The lower shell of a pool robot hangs under its sealed hull. Lifting loads reach it from the cover through four latches. Sizes in mm, from the centre and the pool floor.

- Hull underside: 37. Six 4.2 screws from below at (±140, ±60) and (±70, 0).
- Water intake through the floor: 74 x 218.
- Base tray: under the floor, from 34 down to 24, 396 x 246, on the same six screws.
- Cover rim: 77, 408 x 254, and 258 across the beads at its corners; inside, 402 x 249. In the middle of each end a round notch, of radius 16.5 about height 72, takes a key.
- Wheel couplings: up to 86 across, at x ±135, height 90, through both sides.
- Latches: 38.8 wide at y ±90, on pins 3 x 50 at x ±194, height 90. Spring plungers 5 x 13, with collars 5.6 x 0.9, bear on their outer sides at x ±196, height 99.5.
- Side panels: y 127.5 to 190, foot at 49 and 132 long, M5 screws at x ±40, height 64.
- Tracks' inner ribs run at 22.8 below the panels.
- 255 N in all, perhaps on two latches; sun, chlorine; 1,500 a year.

A visible shell in sun and chlorine, with this many fittings, suits moulded ASA. It is a tub with 3 mm walls, from 34 up to the cover's rim.

At each latch, a tower rises to about 104 and holds a channel between two cheeks. They are some 4.3 mm thick at the pin. With 255 N on two latches, each cheek carries 64 N, or 5 MPa under the pin. The pin's holes are reamed to 2.97 before the pins go in, which strains them by 1% round a pin of 3 and still grips. At 2.9 the strain would be 3.4%, and ASA yields at about 3%: held so in chlorine, the cheeks might crack and let the load fall.  The outer cheek has a recess for the plunger's collar, so the spring pushes on a shoulder and not on the fit.

On each side a shallow tray reaches out to 190 and takes the panel's foot. Its underside, at 24, passes the track's rib by 1.2 mm. Notches at its ends let air out and a hole drains it.

The side walls are cut to a radius of 46 mm round the couplings, 3 mm clear. Slots and floor openings drain the shell.

The model, in CadQuery:

```python
"""Chassis."""

import math
import cadquery as cq

DRAFT = 1
FINE = 0.6  # least draft: bosses, ribs and deep walls
WALL = 3
FAR = 600  # longer than any piece
WHEELBASE = 270
AXLE_X, AXLE_Z = WHEELBASE / 2, 90
FACE_Y = 190
SEAM_Z, BODY_X, BODY_Y = 77, 204, 129
BEAD_H = 2
KEY_R, KEY_Z = 16.5, 72
CUTOUT_R = 46
CHANNEL_Y = 90
CHANNEL_X = 190
CHEEKS = (39.6, 49)
NOTCH_Z = 104
PIVOT_X, PIVOT_Z, PIN_D, PIN_L = 194, 90, 3, 50  # an ISO 2338 pin
PRESS = 0.03  # the pins' holes are reamed to this fit, which strains the ASA by 1%
DETENT_X = 196
DETENT_Z = 99.5
DETENT_Y = 19.5
PLUNGER_D = 5
PLUNGER_L = 13
PLUNGER_COLLAR_D, PLUNGER_COLLAR_T, PLUNGER_PRESS = 5.6, 0.9, 0.05  # the collar takes the spring's push into the cheek; the fit only guides
CHASSIS_Z, CREASE_Z, CHIN_X, CHASSIS_Y = 34, 68, 197, BODY_Y - BEAD_H
SLOT_Y, SLOT_Z, SLOT_H, PIP_Y, PIP_H = 46, 49, 20, 56, 7
STRIP_X, STRIP_FOOT_X, STRIP_KNEE_Z, STRIP_Z, BELLY_Z = 66, 47, 37, 49, 24
STRIP_VENT_Y, STRIP_VENT_Z, STRIP_VENT_W = 142, 43, 18  # a notch at each end lets the air out of a side tray, behind the wheels
PANEL_Y = 127.5
PANEL_SCREWS = [(-40, 64), (40, 64)]
INTAKE = (68, 212)
TRAY_SCREWS = [(-140, -60), (-140, 60), (-70, 0), (70, 0), (140, -60), (140, 60)]
LEAN = (BODY_X - 0.2 - CHIN_X) / (CREASE_Z - CHASSIS_Z)


def tan(degrees):
    return math.tan(math.radians(degrees))


def corners(x, y):
    return [(-x, -y), (-x, y), (x, -y), (x, y)]


def block(length, width, z0, z1, draft=FINE, radius=0, at=((0, 0),)):
    """Full size at z0, narrowing toward z1."""
    outline = (
        cq.Workplane("XY", origin=(0, 0, z0))
        .pushPoints(list(at))
        .rect(length - 2 * radius, width - 2 * radius)
    )
    if radius:
        outline = outline.offset2D(radius)
    return outline.extrude(z1 - z0, taper=draft)


def post(d, z0, z1, at, draft=FINE):
    """A boss or hole of diameter d at z0; it widens toward z1."""
    height = z1 - z0
    cone = cq.Solid.makeCone(d / 2, d / 2 + height * tan(draft), height)
    return (
        cq.Workplane("XY", origin=(0, 0, z0))
        .pushPoints(at)
        .eachpoint(lambda loc: cone.moved(loc))
    )


def across(points, width, y=0):
    """A side profile through (x, z), drawn out across the robot."""
    return cq.Workplane("XZ", origin=(0, y + width / 2, 0)).polyline(points).close().extrude(width)


def both_ends(half):
    """Completes a side profile whose front half runs upward."""
    return half + [(-x, z) for x, z in half[::-1]]


def along(points, length):
    """An end profile through (y, z), drawn out along the robot, on both sides."""
    return (
        cq.Workplane("YZ", origin=(-length / 2, 0, 0))
        .polyline(points)
        .close()
        .extrude(length)
        .mirror("XZ", union=True)
    )


def bores(points, d, y0, y1):
    """Straight holes at (x, z), from y0 out to y1, on both sides."""
    return (
        cq.Workplane("XZ", origin=(0, y1, 0))
        .pushPoints(points)
        .circle(d / 2)
        .extrude(y1 - y0)
        .mirror("XZ", union=True)
    )


def chassis_form(inset):
    top, foot = SEAM_Z + inset, CHASSIS_Z + inset
    half = [(CHIN_X - inset + LEAN * inset, foot), (BODY_X - inset - 0.2, CREASE_Z), (BODY_X - inset, top)]
    body = across(both_ends(half), FAR).intersect(block(FAR, 2 * (CHASSIS_Y - inset), top, foot))
    if not inset:
        body = body.edges().filter(
            lambda e: CHASSIS_Z + 1 < e.Center().z < SEAM_Z - 1 and abs(e.Center().y) > 100
        ).fillet(3)
    return body


def strip_form(inset, top):
    """The low trays under the side panels."""
    half = [(STRIP_FOOT_X - inset / 3, BELLY_Z + inset), (STRIP_X - inset - 0.3, STRIP_KNEE_Z + inset / 2), (STRIP_X - inset, top)]
    inner, outer = CHASSIS_Y - WALL + inset + 0.3, FACE_Y - inset
    return (
        across(both_ends(half), FAR)
        .edges("|Y")
        .filter(lambda e: e.Center().z < top - 1)
        .fillet(9 - inset)
        .intersect(block(FAR, outer - inner, top, BELLY_Z - 1, at=[(0, (inner + outer) / 2)]))
        .mirror("XZ", union=True)
    )


def strip_vents():
    """The notches in the rims of the side trays."""
    top = STRIP_Z + 2
    foot_w = STRIP_VENT_W / 2
    top_w = foot_w + (top - STRIP_VENT_Z) * tan(5)
    return along(
        [
            (STRIP_VENT_Y - foot_w, STRIP_VENT_Z),
            (STRIP_VENT_Y + foot_w, STRIP_VENT_Z),
            (STRIP_VENT_Y + top_w, top),
            (STRIP_VENT_Y - top_w, top),
        ],
        2 * (STRIP_X + 5),
    )


def panel_seats():
    """Room for the feet of the side panels on the trays."""
    grow = (FACE_Y - PANEL_Y) * tan(DRAFT)
    return along(
        [
            (PANEL_Y, STRIP_Z - grow),
            (FACE_Y + 1, STRIP_Z + tan(DRAFT)),
            (FACE_Y + 1, STRIP_Z + 10),
            (PANEL_Y, STRIP_Z + 10),
        ],
        2 * (STRIP_X + 5),
    )


def towers():
    """The towers that carry the latch pins, kept inside the chassis and the cover."""
    cover_x = BODY_X - WALL - 0.4
    half = [
        (CHIN_X - 1 + LEAN, CHASSIS_Z + 1),
        (BODY_X - 1.2, CREASE_Z),
        (BODY_X - 1.02, SEAM_Z),
        (cover_x, SEAM_Z),
        (cover_x - 30 * tan(DRAFT), SEAM_Z + 30),
    ]
    tower_x = CHANNEL_X - WALL
    return block(
        20, CHEEKS[1], CHASSIS_Z + 1, NOTCH_Z - 0.4, at=corners(tower_x + 10, CHANNEL_Y)
    ).intersect(across(both_ends(half), FAR))


def chassis_channels():
    """The channels in which the latches lie; their feet slope out."""
    return block(
        30, CHEEKS[0], NOTCH_Z, CHASSIS_Z, at=corners(CHANNEL_X + 14.5, CHANNEL_Y)
    ).cut(across(both_ends([(BODY_X + 2, 29), (CHANNEL_X - 5, 56)]), FAR))


def channel_cores():
    """Cores the channels' sloping feet from below."""
    return (
        across(
            [(CHANNEL_X - 0.4, CHASSIS_Z), (CHIN_X - 1.5, CHASSIS_Z), (CHIN_X - 1.6, 38.8), (CHANNEL_X - 0.1, 46.2)],
            CHEEKS[0] - 0.6,
            CHANNEL_Y,
        )
        .mirror("XZ", union=True)
        .mirror("YZ", union=True)
    )


def collar_recesses():
    """Room for the plungers' collars in the outer cheeks, open to the top"""
    width = PLUNGER_COLLAR_D + 0.6
    foot = DETENT_Z - width / 2
    depth = PLUNGER_COLLAR_T + (NOTCH_Z - foot) * tan(FINE)
    return block(width, 2 * depth, NOTCH_Z, foot, at=corners(DETENT_X, CHANNEL_Y + DETENT_Y))


def keys():
    """Half-round keys at the ends."""
    radius = KEY_R - 0.4
    thickness = WALL - 0.3
    foot = SEAM_Z - 1
    half = math.sqrt(radius**2 - (foot - KEY_Z) ** 2)
    return (
        cq.Workplane("YZ", origin=(BODY_X - WALL / 2 - 0.1 - thickness / 2, 0, 0))
        .moveTo(-half, foot)
        .threePointArc((0, KEY_Z + radius), (half, foot))
        .close()
        .extrude(thickness)
        .mirror("YZ", union=True)
    )


def chassis_slots():
    """Drain slots and corner windows in the ends."""
    slots = (
        cq.Workplane("YZ", origin=(CHANNEL_X, 0, 0))
        .pushPoints([(-SLOT_Y, SLOT_Z), (SLOT_Y, SLOT_Z)])
        .slot2D(SLOT_H, 3.5, 90)
        .extrude(60)
    )
    corner = [(115.8, 43), (122.8, 57), (115.8, 57)]
    windows = (
        cq.Workplane("YZ", origin=(CHANNEL_X, 0, 0))
        .polyline(corner)
        .close()
        .extrude(60)
        .mirror("XZ", union=True)
    )
    return slots.union(windows).mirror("YZ", union=True)


def make_chassis():
    wall_y = CHASSIS_Y - 1.05
    chassis = (
        chassis_form(0)
        .union(strip_form(0, STRIP_Z + 1))
        .union(block(2 * (STRIP_X + 2), 3, STRIP_Z, SEAM_Z, at=[(0, -wall_y), (0, wall_y)]))
        .cut(chassis_form(WALL))
        .cut(strip_form(WALL, STRIP_Z + 2))
        .cut(strip_vents())
        .cut(panel_seats())
    )

    # towers that carry the latch pins
    plunger_y = CHANNEL_Y + DETENT_Y
    pin_reach = PIN_L / 2 + 2
    chassis = (
        chassis.union(towers())
        .cut(chassis_channels())
        .cut(channel_cores())
        .cut(bores([(-PIVOT_X, PIVOT_Z), (PIVOT_X, PIVOT_Z)], PIN_D - PRESS, CHANNEL_Y - pin_reach, CHANNEL_Y + pin_reach))
        .cut(collar_recesses())
        .cut(bores([(-DETENT_X, DETENT_Z), (DETENT_X, DETENT_Z)], PLUNGER_D - PLUNGER_PRESS, plunger_y, plunger_y + PLUNGER_L))
    )

    # pips on the chin
    chassis = chassis.union(block(4, 2.6, CHASSIS_Z + PIP_H, CHASSIS_Z, at=corners(CHIN_X - 0.6, PIP_Y)))

    # half-round keys, and ribs that guide the cover's rim
    chassis = chassis.union(keys()).union(
        block(2.8, 5.6, CHASSIS_Z + 1, SEAM_Z + 9, at=corners(STRIP_X + 10, CHASSIS_Y - 5.2))
    )

    drain_y = (CHASSIS_Y + FACE_Y) / 2
    chassis = (
        chassis.cut(chassis_slots())
        # drains the side trays
        .cut(post(6, BELLY_Z - 1, BELLY_Z + WALL + 1, [(0, -drain_y), (0, drain_y)]))
        .cut(bores(PANEL_SCREWS, 5.5, CHASSIS_Y - 5, CHASSIS_Y + 2))
        # room for the couplings and axle bosses in the side walls
        .cut(bores([(-AXLE_X, AXLE_Z), (AXLE_X, AXLE_Z)], 2 * CUTOUT_R, CHASSIS_Y - 6, CHASSIS_Y + 2))
    )

    # openings in the floor for the intake, the screws and for draining
    return (
        chassis.cut(block(INTAKE[0] + 10, INTAKE[1] + 10, CHASSIS_Z + WALL, CHASSIS_Z, DRAFT, 8))
        .cut(post(4.8, CHASSIS_Z, CHASSIS_Z + WALL, TRAY_SCREWS))
        .cut(block(60, 8, CHASSIS_Z + WALL, CHASSIS_Z, DRAFT, 3, at=corners(110, 114)))
    )


result = make_chassis()
```
